- Datum: floor under a toy car's front axle, middle of the car; y back, z up, right side at −x. Angles start at the tail direction and turn upward.
- Covers the right rear wheel, which is 55 in diameter, centred at (84, 27.5), and runs from x −85.5 to −96.5. It must never rub.
- Fixed to the body's flat side, outer face x −81, by craft glue and a slit. The slit follows radius 31.6 about (82.5, 26.5) from 96.7° to 133.3° and is 1.1 wide at its ends.
- Right behind that side stands a chassis wall whose top edge is at z 48.
- Stay within x −110 and 5 mm off the floor.
- Printed in a colour of its own, packed flat, 50,000 a year.
- Light knocks only.

One strip of 0.5 mm card, die-cut and printed, is curved over a form into an arch of 31.5 mm outer radius. It is 19 mm wide and reaches x −100, 3.5 mm past the wheel. The arch sweeps 113°, with a straight tail of 13 mm behind and a tapering skirt of 31 mm in front. The gap to the tread is smallest where the tail begins, about 1.8 mm.

Glue tabs alone would let the arch sag onto the wheel. A curved tongue, 5 mm long and 36° of arc wide, goes through the side's slit and keeps the arch in shape. It passes just over the chassis wall's top edge. Two 6 mm tabs, one on the tail and one on the skirt, fold toward the wheel and are stuck flat on the side.

The skirt's tip hangs 5.9 mm over the floor. It is the first thing to touch a thick rug.

CAD program (FreeCAD, mm):

```python
"""Right mudguard."""

from math import atan2, cos, degrees, radians, sin, tan

import FreeCAD as App
import Part
from FreeCAD import Vector

CARD = 0.5  # glossy card of the body
CORNER_R = 2  # corners of tabs and flaps
TONGUE_L = 5
SIDE_X = 81
GUARD_Y, GUARD_Z, GUARD_R, GUARD_W = 82.5, 26.5, 31.5, 19  # rear mudguards
GUARD_FROM, GUARD_SWEEP = 50, 113
GUARD_TAIL, GUARD_SKIRT = 13, 31  # its straight ends
GUARD_TONGUE_FROM, GUARD_TONGUE_SWEEP = 97, 36  # goes through the side, and keeps the arch off the wheel
GUARD_TAB = 6

X, Z = Vector(1, 0, 0), Vector(0, 0, 1)


def polar(r, angle):
    return Vector(0, r * cos(radians(angle)), r * sin(radians(angle)))


def setback(angle, t):
    """How far the crease begins before the sharp corner of the outer faces."""
    return 2 * t * tan(radians(angle / 2))


def board(points, t):
    """A flat panel of thickness t, drawn in XY."""
    corners = [Vector(x, y, 0) for x, y in points]
    return Part.Face(Part.makePolygon(corners + corners[:1])).extrude(Vector(0, 0, t))


def round_corners(panel, points, radius):
    """Rounds the upright edges of a panel at the given corners."""
    edges = [
        e for e in panel.Edges
        if any(all(abs(v.X - x) < 1e-4 and abs(v.Y - y) < 1e-4 for v in e.Vertexes) for x, y in points)
    ]
    return panel.makeFillet(radius, edges)


def strip(x0, x1, z0, z1):
    """An upright rectangle on the x axis."""
    return Part.Face(Part.makePolygon([Vector(x, 0, z) for x, z in ((x0, z0), (x0, z1), (x1, z1), (x1, z0), (x0, z0))]))


def crease(plane, a, b, angle, t, radius=None):
    """Folds the board at its edge a-b, which has the panel on its right.

    Gives the bend and the next panel's placement: origin at a, x along the edge.
    """
    a, b = Vector(a[0], a[1], 0), Vector(b[0], b[1], 0)
    along = b - a
    edge = plane * App.Placement(a, App.Rotation(Z, degrees(atan2(along.y, along.x))))
    centre = Vector(0, 0, t + (radius or t))
    bend = strip(0, along.Length, 0, t).revolve(centre, X, angle)
    following = edge * App.Placement(Vector(), App.Rotation(X, angle), centre)
    return bend.transformed(edge.toMatrix()), following


def flap(plane, length, depth, t, slant=0.0):
    """A flap with rounded free corners, on the placement that a crease gives."""
    free = [(length - slant, depth), (slant, depth)]
    outline = board([(0, 0), (length, 0)] + free, t)
    return round_corners(outline, free, CORNER_R).transformed(plane.toMatrix())


centre = Vector(0, GUARD_Y, GUARD_Z)
tail = App.Placement(Vector(-SIDE_X, 0, 0) + centre + polar(GUARD_R, GUARD_FROM), App.Rotation(X, GUARD_FROM + 90))
root, gap = -setback(90, CARD), -0.1

tail_panel = board([(gap, 0), (-GUARD_W, 0), (-GUARD_W, -GUARD_TAIL), (root, -GUARD_TAIL), (root, -3.5)], CARD)
tail_panel = round_corners(tail_panel, [(-GUARD_W, -GUARD_TAIL)], 6).transformed(tail.toMatrix())

arch, skirt = crease(tail, (-GUARD_W, 0), (TONGUE_L, 0), GUARD_SWEEP, CARD, GUARD_R - CARD)
# of what stands in past the side, only the tongue is left
hub = centre + Vector(gap - SIDE_X, 0, 0)
ends = [hub + polar(2 * GUARD_R, GUARD_TONGUE_FROM + a) for a in (0, GUARD_TONGUE_SWEEP)]
tongue = Part.Face(Part.makePolygon([hub] + ends + [hub])).extrude(X * (2 * TONGUE_L))
arch = arch.cut(Part.makeCylinder(GUARD_R + 1, 2 * TONGUE_L, hub, X).cut(tongue))
tongue_corners = [
    e for e in arch.Edges
    if isinstance(e.Curve, Part.Line) and abs(e.CenterOfMass.x - (TONGUE_L - SIDE_X)) < 1e-3
]
arch = arch.makeFillet(CORNER_R, tongue_corners)

tail_bend, tail_tab = crease(tail, (root, -3.5), (root, -GUARD_TAIL), 90, CARD)
tail_flap = flap(tail_tab, GUARD_TAIL - 3.5, GUARD_TAB, CARD, slant=1)

inner, tab_end = GUARD_W + root, GUARD_SKIRT / 2 + 1
straight = Part.makePolygon([
    Vector(0, 0, 0),
    Vector(GUARD_W + gap, 0, 0),
    Vector(inner, 3.5, 0),
    Vector(inner, GUARD_SKIRT, 0),
])
curve = Part.BSplineCurve()
curve.interpolate(
    Points=[Vector(inner, GUARD_SKIRT, 0), Vector(GUARD_W / 3, GUARD_SKIRT * 0.68, 0), Vector(0, 0, 0)],
    InitialTangent=Vector(-1, 0, 0),
    FinalTangent=Vector(0, -1, 0),
)
skirt_panel = Part.Face(Part.Wire(straight.Edges + [curve.toShape()])).extrude(Vector(0, 0, CARD))
skirt_panel = skirt_panel.transformed(skirt.toMatrix())

skirt_bend, skirt_tab = crease(skirt, (inner, tab_end), (inner, 3.5), 90, CARD)
skirt_flap = flap(skirt_tab, tab_end - 3.5, GUARD_TAB, CARD, slant=1)

result = arch.multiFuse([tail_panel, tail_bend, tail_flap, skirt_panel, skirt_bend, skirt_flap]).removeSplitter()
Part.show(result)
```
